This piece holds a hobby servo at one hinge of a crawling classroom robot and joins it to the next link. Datum: the hinge axis, x toward the next link, y along the axis toward the servo's output.

- The servo's case ends at x = 30.3. Two tabs, 20 mm wide in z, run on to x = 37.35: the servo's own, inner face at y = 11, 2.5 mm thick, and a printed one, inner face at y = -13, 2 mm thick.
- Each tab has holes at x = 34.85, z = ±5 for M3 x 8 screws from outside. The distance between the tabs varies a little, and nothing may be filed.
- The next link has a square face at least 52 mm wide at x = 41 and four M3 screws at y, z = ±15, whose hexagon heads (5.5 mm across flats) may sit on this side.
- On the last hinge, where no link follows, a guard bolts to the outer face instead, with two M3 screws at y = 0, z = ±8.
- Stall torque is 0.34 N m on fresh cells; a push of 30 N along y may act at the axis.
- Twenty a year.

The tabs end 3.65 mm short of the outer face, so the plate is 3 mm thick. I print it in PLA with that face on the bed, and two walls rise from it to pick up the tabs.

The servo's own tab is the datum, against a wall face at y = 11. The other wall stops at y = -12.8, which leaves 0.2 mm for the screws to close.

Stall loads the screws, 10 mm apart, with 0.34 / 0.010 = 34 N over two tabs; the push pulls one wall with 30 x 35 / 24 = 44 N. I use steel nuts, not threads in plastic. Each wall is 6.7 mm thick: a 3 mm web, a 2.7 mm nut slot and a 1 mm lip. The slots open at the wall's top, so nuts drop in and the servo then closes them.

Gussets at 45°, 20.4 mm apart, brace the walls and guide the tabs; 7 mm clearances in them let the hexagon heads turn. The link holes are 3.6 mm, to forgive print error; the guard's take brass inserts.

The model, in build123d:

```python
"""Servo base."""

from build123d import *

SIDE = 52
PLATE_T = 3
PLATE_R = 3
BOLT_PITCH = 30
BOLT_HOLE = 3.6  # ISO 273 coarse for M3: all four screws go in although the pitch of two prints differs by 0.3
LEAD_IN = 0.4
M3_LYING_HOLE = 3.4  # printed on its side
M3_INSERT_D = 4
SERVO_L, SERVO_W = 40.4, 20
SERVO_NOSE = 10.1  # axis to the nearer end
SERVO_MID = SERVO_L / 2 - SERVO_NOSE
SERVO_END = SERVO_L - SERVO_NOSE
SERVO_FOOT_Y = -13
TAB_Y = 11
TAB_PITCH_X, TAB_PITCH_Z = 49.5, 10
TAB_BOLT_X = SERVO_MID + TAB_PITCH_X / 2
BASE_L = 41  # axis to the outer face
BASE_IN = BASE_L - PLATE_T
WALL_TOP = SERVO_END + 0.3
WALL_H = BASE_IN - WALL_TOP
TAB_PLAY = 0.2
DRIVEN_WALL_Y, IDLE_WALL_Y = TAB_Y, SERVO_FOOT_Y + TAB_PLAY  # outer faces
WALL_WEB, NUT_SLOT_T, NUT_SLOT_W, NUT_LIP_T, NUT_WINDOW = 3, 2.7, 5.8, 1, 4.2  # each nut drops into a slot behind two lips
WALL_T = WALL_WEB + NUT_SLOT_T + NUT_LIP_T
DRIVEN_NUT_Y, IDLE_NUT_Y = DRIVEN_WALL_Y - WALL_WEB, IDLE_WALL_Y + WALL_WEB  # where the nuts bear
GUSSET_GAP, GUSSET_T, GUSSET_LIP, DRIVEN_GUSSET_Y = SERVO_W + 0.4, 1.8, 1, 7
HEAD_ROOM_D = 7  # lets a hexagon head turn beside a gusset
CARRIER_PITCH = 16  # two holes under the servo


def across(y):
    """The plane square to the joint's axis at y: its x and y are the module's x and z, and it faces -y."""
    return Plane.XZ.offset(-y)


idle_in, driven_in = IDLE_WALL_Y + WALL_T, DRIVEN_WALL_Y - WALL_T
bolts = [(TAB_BOLT_X, side * TAB_PITCH_Z / 2) for side in (-1, 1)]
slots = (DRIVEN_NUT_Y, IDLE_NUT_Y + NUT_SLOT_T)
with BuildPart() as base:
    with BuildSketch(Plane.YZ.offset(BASE_IN)):
        RectangleRounded(SIDE, SIDE, PLATE_R)
        with GridLocations(BOLT_PITCH, BOLT_PITCH, 2, 2):
            Circle(BOLT_HOLE / 2, mode=Mode.SUBTRACT)
        with GridLocations(0, CARRIER_PITCH, 1, 2):
            Circle(M3_INSERT_D / 2, mode=Mode.SUBTRACT)
    extrude(amount=PLATE_T)
    with BuildSketch():  # a wall for the printed tab and one for the servo's own
        with Locations((WALL_TOP, IDLE_WALL_Y), (WALL_TOP, driven_in)):
            Rectangle(WALL_H, WALL_T, align=Align.MIN)
    extrude(amount=GUSSET_GAP / 2, both=True)
    leads = [e for e in base.edges().filter_by(Axis.Z) if abs(e.center().X - WALL_TOP) < 0.01 and round(e.center().Y, 2) in (IDLE_WALL_Y, DRIVEN_WALL_Y)]
    chamfer(leads, LEAD_IN)
    with BuildSketch(Plane.XY.offset(GUSSET_GAP / 2), Plane.XY.offset(-GUSSET_GAP / 2 - GUSSET_T)):  # 45 degree gussets
        low, top = IDLE_WALL_Y - GUSSET_LIP, DRIVEN_WALL_Y + GUSSET_LIP
        Polygon((WALL_TOP, low), (BASE_IN, low - WALL_H), (BASE_IN, idle_in + WALL_H), (WALL_TOP, idle_in), align=None)
        Polygon((WALL_TOP, DRIVEN_GUSSET_Y), (BASE_IN, DRIVEN_GUSSET_Y), (BASE_IN, top + WALL_H), (WALL_TOP, top), align=None)
    extrude(amount=GUSSET_T)
    with BuildSketch(Plane.YZ.offset(WALL_TOP)):
        with GridLocations(BOLT_PITCH, BOLT_PITCH, 2, 2):
            Circle(HEAD_ROOM_D / 2)
    extrude(amount=WALL_H, mode=Mode.SUBTRACT)
    with BuildSketch(across(DRIVEN_WALL_Y)):
        with Locations(*bolts):
            Circle(M3_LYING_HOLE / 2)
    extrude(amount=DRIVEN_WALL_Y - IDLE_WALL_Y, mode=Mode.SUBTRACT)
    with BuildSketch(*[across(y) for y in slots]):  # nut slots: open at the walls' tops until the servo roofs them
        with Locations(*bolts):
            RegularPolygon(NUT_SLOT_W / 2, 6, major_radius=False)
            Rectangle(WALL_H, NUT_SLOT_W, align=(Align.MAX, Align.CENTER))
        with Locations(*[(WALL_TOP, z) for _, z in bolts]):
            Trapezoid(NUT_SLOT_W + 2 * LEAD_IN, LEAD_IN, 45, rotation=-90, align=(Align.CENTER, Align.MIN))
    extrude(amount=NUT_SLOT_T, mode=Mode.SUBTRACT)
    with BuildSketch(across(DRIVEN_NUT_Y)):  # windows between the lips, for the screws' ends
        with Locations(*bolts):
            Circle(NUT_WINDOW / 2)
            Rectangle(WALL_H, NUT_WINDOW, align=(Align.MAX, Align.CENTER))
    extrude(amount=DRIVEN_NUT_Y - IDLE_NUT_Y, mode=Mode.SUBTRACT)

result = base.part
```
